- Sits on a small gear shaft between two 6001 ball bearings (12 × 28 × 8) and keeps their inner rings apart.
- Shaft: 12 mm, ground, turns at up to 3,300 rpm.
- The facing sides of the bearings are 16 mm apart.
- The inner rings are about 17 mm across at their faces; the outer rings stand still.
- It passes the gear's thrust, under 50 N, from the lower inner ring to the upper one.
- Runs in gear oil.
- 500 needed a year.

Only the length has to be accurate, because it sets where the bearings stand. The spacer is drilled and parted from 303 bar, then faced to 16 mm with parallel ends.

The bore is 12.2 mm. It slides over the ground journal without scraping it, and the bearings do the centring. The outside is 16 mm, inside the 17 mm of the inner rings, so it turns with them and cannot rub on the outer rings or the balls.

That leaves a wall of 1.9 mm and an end face of 84 mm². A thrust of 50 N puts 0.6 MPa on it, so it needs no hardening.

CAD program (CadQuery, mm):

```python
"""Bearing spacer."""

import cadquery as cq

PINION_BEARING = (12, 28, 8)
PINION_BEARING_Z = (-78, -54)
PINION_COLLAR = 16


def make_ring(bore, outside, length):
    return cq.Workplane("XY").circle(outside / 2).circle(bore / 2).extrude(length)


result = make_ring(PINION_BEARING[0] + 0.2, PINION_COLLAR, PINION_BEARING_Z[1] - PINION_BEARING_Z[0] - PINION_BEARING[2])
```
